A plastic cap covers the opening where a motor's power wires enter the housing. The joint under the cap must keep out splashing coolant (IP65), and the wires must not chafe on the opening's metal edge.

Datum: the point midway between the cap's two screws, on the housing's flat; x rearward, y across.
- Cap: a recess 0.8 mm deep, from x = −15.2 to 8.7 and 22.4 wide. Its rim lands on the metal. The cap is hollow: only a ledge 1.1 wide round the recess, a boss of 3.6 radius round each screw and two short ribs at x = −10.2 press on what lies in it.
- Screws: M2.5 at (0, ±9).
- Opening: 8.4 long, 10.4 wide, corners R2.5, centred at x = 3.5, through a wall 3 mm thick in the middle and 3.4 at the opening's sides, as the bore behind it is round.
- Wires: four, 1.8 mm each, side by side across y, 7.5 mm in all. Below the opening they turn rearward and pass 0.2 to 0.3 mm under its rear edge; they lie on the stator, so they can go no lower.

The housing runs at up to 98 C. 50,000 a year.

Two jobs, sealing and lining, can be one piece of rubber if it is moulded instead of cut from sheet. NBR resists coolant and oil, though 98 C leaves it little in hand.

The flat part is 1 mm thick in a recess of 0.8. The cap's rim stops on the metal, so the squeeze is a fifth however hard the screws are tightened. The outline is 0.1 smaller than the recess all round, so that it drops in.

A collar reaches 3 mm down through the housing's wall and lines the opening with 1 mm of rubber. That leaves 6.4 by 8.4 mm, enough for the four wires in a row. It also places the gasket before the cap goes on.

The collar does not cover the wall's inner edge: it ends level with it in the middle and 0.4 mm short at the sides. The wires turn rearward 0.2 to 0.3 mm under that bare edge, and vibration can rub them on it. The stator leaves no room for a longer collar, so the housing's designer is asked to round the opening's rear inner edge, corners included, to R0.5. The rounding begins above the collar's end wherever a wire passes, so a wire that rises then meets rubber or a smooth curve, and no sharp edge. The housing does not have this rounding yet, and must have it before the gasket is made: until then the wires can chafe.

The screws pass through 3 mm slots open to the edge. Between slot and opening about 2.5 mm of rubber remains, so the seal runs inside the screws. It is narrowest behind the opening, where only 0.9 mm of rubber lies on the metal, but along the rest of the ledge it is no more than 1 mm; the flat must be free of nicks all round under the seal. The screws' threads need a sealing locker.

The part in OpenSCAD (millimetres):

```openscad
// Power gasket. Its collar lines the window in the housing; the window's rear inner edge, which it leaves bare, is still to be rounded to R0.5 in the housing.

$fn = 96;
eps = 0.01;

FRAME = 80;
REAR_BORE = 74;
POWER_AT = 91;
POWER_FRONT = -16;
POWER_BACK = 9.5;
POWER_WIDTH = 24;
POWER_SCREW_Y = 9;
CAP_R = 1.8;
GASKET_T = 1;
CAP_LIP = 0.8;
WINDOW_AT = 94.5;
WINDOW_L = 8.4;
WINDOW_W = 10.4;
WINDOW_R = 2.5;
WINDOW_LINING = 1;

COLLAR_H = (FRAME - REAR_BORE) / 2;


module rounded_rectangle(length, width, r) {
    offset(r = r)
        square([length - 2 * r, width - 2 * r], center = true);
}


module cap_plan(inset) {
    translate([(POWER_FRONT + POWER_BACK) / 2, 0])
        rounded_rectangle(POWER_BACK - POWER_FRONT - 2 * inset, POWER_WIDTH - 2 * inset, max(CAP_R - inset, 0.8));
}


module screw_pockets(width) {
    for (side = [-1, 1])
        hull()
            for (y = [0, 6])
                translate([0, side * (POWER_SCREW_Y + y)])
                    circle(d = width);
}


module window(inset) {
    translate([WINDOW_AT - POWER_AT, 0])
        rounded_rectangle(WINDOW_L - 2 * inset, WINDOW_W - 2 * inset, WINDOW_R - inset);
}


module gasket() {
    linear_extrude(GASKET_T)
        difference() {
            cap_plan(CAP_LIP + 0.1);
            screw_pockets(3);
        }
}


difference() {
    union() {
        gasket();
        // collar
        translate([0, 0, -COLLAR_H])
            linear_extrude(COLLAR_H + GASKET_T / 2)
                window(0);
    }
    translate([0, 0, -COLLAR_H - eps])
        linear_extrude(COLLAR_H + GASKET_T + 2 * eps)
            window(WINDOW_LINING);
}
```
